- Carries the rotor and propeller of a small drone motor. Heights are from the motor's mounting face.
- Two ball bearings, 3.175 mm bore, occupy z 0 to 3.57 and z 16.93 to 20.5.
- Under the lower one come a 0.3 mm washer and a DIN 6799 clip, size 2.3, 0.6 mm thick. End play is 0.05 mm. The opening below is 4 mm deep.
- The rotor's cap sits at z 20.8 to 27, on a second 0.3 mm washer over the upper bearing. An M3 set screw in it bears on the shaft at z 23.6, and its height is adjusted at assembly to set the end play.
- A collet with a 3.175 mm bore, 12 mm deep, starts at z 27.4.
- Loads: 9 N upward, 0.09 N m, up to 13,700 rpm; knocks in crashes.
- Dry outdoor use, 20,000 a year.

Bearings, cap and collet all want the same fine diameter, so the shaft is plain: 3.17 mm from end to end, 40 mm long. Stainless 420 is turned, then hardened and ground, which gives a true surface that resists rust and bending.

It runs from z -2, inside the opening below, to z 38. That puts 10.6 mm in the collet and leaves 1.4 mm before the bottom of its bore.

The clip's groove is 2.3 mm in diameter and 0.65 wide. It is the thinnest section, but it lies below the torque path and sees only the lift: 9 N on 4.2 mm² is 2 MPa. Torsion in the full shaft is 14 MPa.

A flat 0.29 mm deep gives the set screw a face to bear on. It is 4 mm long for a 3 mm screw, so the cap can move 0.5 mm either way while the end play is set. Both ends are chamfered 0.3 mm to enter the bearings.

The part in CadQuery (millimetres):

```python
"""Motor shaft."""

import cadquery as cq

SHIM_T = 0.3
END_PLAY = 0.05  # of the rotor; set by a feeler gauge while the grub screw is locked
GRUB_Z = 23.6
SHAFT_D, SHAFT_Z = 3.17, (-2, 38)
FLAT_X, FLAT_L = 1.3, 4
CLIP_GROOVE_D = 2.3
CLIP_T = 0.6
CLIP_GROOVE_W = 0.65
CLIP_Z = -END_PLAY - SHIM_T - CLIP_T
LEAD_IN = 0.3

shaft = (
    cq.Workplane("XY", origin=(0, 0, SHAFT_Z[0]))
    .circle(SHAFT_D / 2)
    .extrude(SHAFT_Z[1] - SHAFT_Z[0])
    .edges("%CIRCLE")
    .chamfer(LEAD_IN)
)
clip_groove = (
    cq.Workplane("XY", origin=(0, 0, CLIP_Z))
    .circle(SHAFT_D)
    .circle(CLIP_GROOVE_D / 2)
    .extrude(CLIP_GROOVE_W)
)
flat = cq.Workplane("XY", origin=(FLAT_X, 0, GRUB_Z)).box(
    SHAFT_D, SHAFT_D, FLAT_L, centered=(False, True, True)
)

result = shaft.cut(clip_groove).cut(flat)
```
